A board camera sits in the narrow nose of a gimbal head and needs a mount that keeps its lens over the sensor. Distances run forward from the camera board's front face.

- Lens: M12 × 0.5 barrel, its rear end 4.8 mm forward when in focus, adjustable by 1.2 mm either way.
- Board: 1 mm thick, and free for drilling beside the sensor, which must stay uncovered.
- Room: a cone inside the nose, of radius 10.7 at the board and 7.4 at 8 mm forward.
- The head's two shells close on the mount from left and right and grip it, so it needs round and upright faces for them.
- A landing can push the lens rearward with 50 N.
- Stray light must not reach the sensor.

Stock mounts have screw holes 18 or 20 mm apart, and their lugs would run into the cone. Here the lugs stand 14.8 mm apart and stop 4.3 mm forward, where their tips at 8.85 mm radius just clear the nose's 8.95.

The barrel is 14.4 mm across and 8 mm long, which leaves about 1.1 mm of wall outside the thread. The front 4.5 mm is tapped M12 × 0.5. In focus about 3 mm, or six turns, is engaged, and the lens can still move 1.2 mm either way. The knock puts about 1 MPa of shear on those turns.

Each lug has a 1.1 mm pilot hole for a 1.4 × 4 screw through the board. The shells close on the lugs and on the round barrel.

It is injection moulded in black ABS against stray light. The bore is cored with draft, then sized and tapped, as a moulded thread would need an unscrewing core.

The model, in CadQuery:

```python
"""Lens holder. M12 x 0.5 lens mount on the camera board; stock ones, with holes 18 or 20 apart, are too wide for the nose."""

import cadquery as cq

RIB_DRAFT = 0.6
LENS_D = 12
LENS_PITCH = 0.5
HOLDER_D, HOLDER_L, HOLDER_THREAD = 14.4, 8, 4.5
LUG_R, LUG_D, LUG_H = 7.4, 2.9, 4.3
LUG_PILOT_D = 1.1
LUG_PILOT_DEPTH = 3.5
bore = LENS_D - LENS_PITCH
tapped = True

holder = cq.Workplane("XY").circle(HOLDER_D / 2).extrude(HOLDER_L, taper=RIB_DRAFT)
lugs = (
    cq.Workplane("XY")
    .slot2D(2 * LUG_R + LUG_D, LUG_D, 90)
    .extrude(LUG_H, taper=RIB_DRAFT)
)
holder = holder.union(lugs)
holder = holder.cut(
    cq.Workplane("XY")
    .circle(bore / 2)
    .extrude(HOLDER_L, taper=0 if tapped else RIB_DRAFT)
)
holder = holder.cut(
    cq.Workplane("XY")
    .pushPoints([(0, -LUG_R), (0, LUG_R)])
    .circle(LUG_PILOT_D / 2)
    .extrude(LUG_PILOT_DEPTH)
)
if tapped:
    holder = holder.cut(
        cq.Workplane("XY")
        .workplane(offset=HOLDER_L - HOLDER_THREAD)
        .circle(LENS_D / 2)
        .extrude(HOLDER_THREAD)
    )

result = holder
```
